The sheet-steel cover of a wall-mounted electrical unit is screwed to a shelf at the bottom and a plate at the top, both 1.5 mm thick. We need the lug inside the cover that takes each screw. There are eight to a unit, four at each end: 24,000 a year.

Measure from the cover's inner wall and from the shelf's inner face, which are square to each other. The M3 screw comes through the shelf 9.5 mm from the wall. The shelf's edge stops 0.3 mm from the wall.

The cover is pushed on from the front, so its lugs slide in between shelf and top plate with little play, and must not catch on their edges. The cover's wall is 0.8 mm thick, too thin for a thread. With its panel the cover weighs 2 kg, and it must stand knocks of 10 g in transport. A choke's winding begins 21 mm from the wall.

Each lug is a small angle: one leg is spot-welded to the cover, and the other carries the screw. At 24,000 a year I stamp it from 1.5 mm DC01 in a progressive die, which pierces, embosses and bends it.

The screw leg has an embossed seat, 7.5 mm across and 1.5 mm high. Only this seat touches the shelf, and the rest of the leg stays 1.5 mm clear. Its 45° flanks ride over the shelf's edge as the cover goes on, where a square step would catch. The 4.2 mm hole takes a clinch nut, whose body fits in the hollow behind the seat.

The lug is 14 mm wide. Its screw leg is 16.5 mm long, which leaves over 4 mm to the choke.

A 10 g knock on 2 kg gives 196 N, or 25 N a lug. The screw is 8.75 mm from the middle of the welded leg: 25 x 8.75/(14 x 1.5²/6) = 42 MPa, well under the steel's yield.

The part in CadQuery (millimetres):

```python
"""Cover lug, drawn as it sits under the top plate; at the shelf it is turned over.

x = 0 is the cover's inner wall, z = 0 the screw leg's face. The inner face of plate or shelf lies at z = 1.5, on the seat.
"""

import cadquery as cq

SHEET = 1.5  # thickness of the lug
CLINCH = {3: (4.2, 6.3, 1.5), 4: (5.4, 7.9, 2), 5: (6.4, 8.7, 2)}  # self-clinching nuts: shank, body, height
LUG_W, LUG_LEG, LUG_HOLE, LUG_R = 14, 16.5, 9.5, 1
LUG_BOSS_D, LUG_BOSS_H = 7.5, 1.5  # an embossed seat, whose flanks lead the lug in between shelf and top plate

outer_r = LUG_R + SHEET

lug = (
    cq.Workplane("XZ")
    .moveTo(LUG_LEG, 0)
    .lineTo(outer_r, 0)
    .tangentArcPoint((0, -outer_r), relative=False)
    .lineTo(0, -LUG_W)
    .lineTo(SHEET, -LUG_W)
    .lineTo(SHEET, -outer_r)
    .tangentArcPoint((outer_r, -SHEET), relative=False)
    .lineTo(LUG_LEG, -SHEET)
    .close()
    .extrude(LUG_W / 2, both=True)
)

# the embossed seat and its hollow
seat = cq.Workplane(
    obj=cq.Solid.makeCone(LUG_BOSS_D / 2 + LUG_BOSS_H, LUG_BOSS_D / 2, LUG_BOSS_H, pnt=cq.Vector(LUG_HOLE, 0, 0))
)
lug = lug.union(seat).cut(seat.translate((0, 0, -SHEET)))

result = lug.copyWorkplane(cq.Workplane("XY", origin=(LUG_HOLE, 0, LUG_BOSS_H))).hole(CLINCH[3][0])
```
